We need a base for a 59 kg fan motor inside an air conditioner; one per unit, 1,000 a year. It is welded to a steel deck.

Take the middle of the motor's four foot bolts as datum. The bolts are M10, 216 mm apart along the belts and 178 mm across. The shaft lies 133.4 mm above the feet and has to end up 183.4 mm above the deck. To fit and tighten the belts, the motor slides 30 mm either way along them. A tension screw pushes it away from the fans; the screw's lug, 50 mm wide and 10 mm thick, is welded on top, its far face 172 mm from the datum on the fans' side. The belts pull on the shaft with up to 1,200 N, 26° above level, towards the fans, 231.5 mm along the shaft from the datum. A fitter must be able to put nuts on the foot bolts from below.

The shaft heights leave 50 mm between deck and feet, so the base is a bridge of that height: a flat top with a leg folded down at each end. It is 4 mm S235, 250 mm wide, laser cut and folded with a 5 mm inside radius.

The legs stand across the belts' pull. Its level part is 1,200 x cos 26° = 1,080 N, or 540 N a leg. Even if each leg bent as a free cantilever, 540 x 50 / 667 gives only 40 MPa.

The top is stressed more, because the pull acts 133.4 mm above the feet and 231.5 mm to one side of the datum, and tips the motor both ways. The legs' middles are 361 mm apart. Take the top as hinged on them, and the motor slid fully away from the fans. The leg on the fans' side then carries 1,080 x 133.4 / 361 = 399 N from the tipping towards the fans, 200 N on each half of its width. The pull's upward part, 1,200 x sin 26° = 526 N, lifts the two bolts next to the belts and presses the other two down with 526 x (231.5 - 89) / 178 = 421 N. With half the motor's weight, 290 N, that makes 711 N, of which the same leg carries 711 x 128 / 361 = 252 N. So the half of the leg away from the belts carries 452 N. The nearest foot bolt is 125 mm from it, where the slot leaves this half of the top a section modulus of 114 x 4² / 6 = 304 mm³. Even if this half bent alone, 452 x 125 / 304 gives 186 MPa, four fifths of S235's yield of 235 MPa.

The level part also turns the motor about the upright. The legs take that edgeways, with 1,080 x 231.5 / 361 = 693 N each, which stresses them by only about 1 MPa.

The top runs 160 mm from the datum on one side and 205 mm on the fans' side, where the tension lug needs its seat. Four slots, 11 mm wide with end centres 60 mm apart, give the 30 mm of slide either way. Their ends stay clear of the bends and of the lug.

The two other sides are open, so a hand and spanner reach the nuts under the top. The base is powder coated after welding.

The model, in CadQuery:

```python
"""Motor base."""

import cadquery as cq

MOTOR_FEET = (178, 216)
BASE_H = 50
BASE_T = 4
BASE_Y = (-160, 205)
TAKE_UP = 30


def block(y0, y1, height, radius):
    """Block 250 wide standing on the lower edge of the base, with its top edges along X rounded."""
    return (
        cq.Workplane("XY", origin=(0, y0, -BASE_H))
        .box(250, y1 - y0, height, centered=(True, False, False))
        .edges("|X and >Z")
        .fillet(radius)
    )


# bends have an inside radius of 5
base = block(BASE_Y[0], BASE_Y[1], BASE_H, 5 + BASE_T).cut(
    block(BASE_Y[0] + BASE_T, BASE_Y[1] - BASE_T, BASE_H - BASE_T, 5)
)

slots = (
    cq.Workplane("XY")
    .rarray(*MOTOR_FEET, 2, 2)
    .slot2D(2 * TAKE_UP + 11, 11, 90)  # the motor slides in to fit the belts, and out to tension them
    .extrude(-BASE_T)
)

result = base.cut(slots)
```
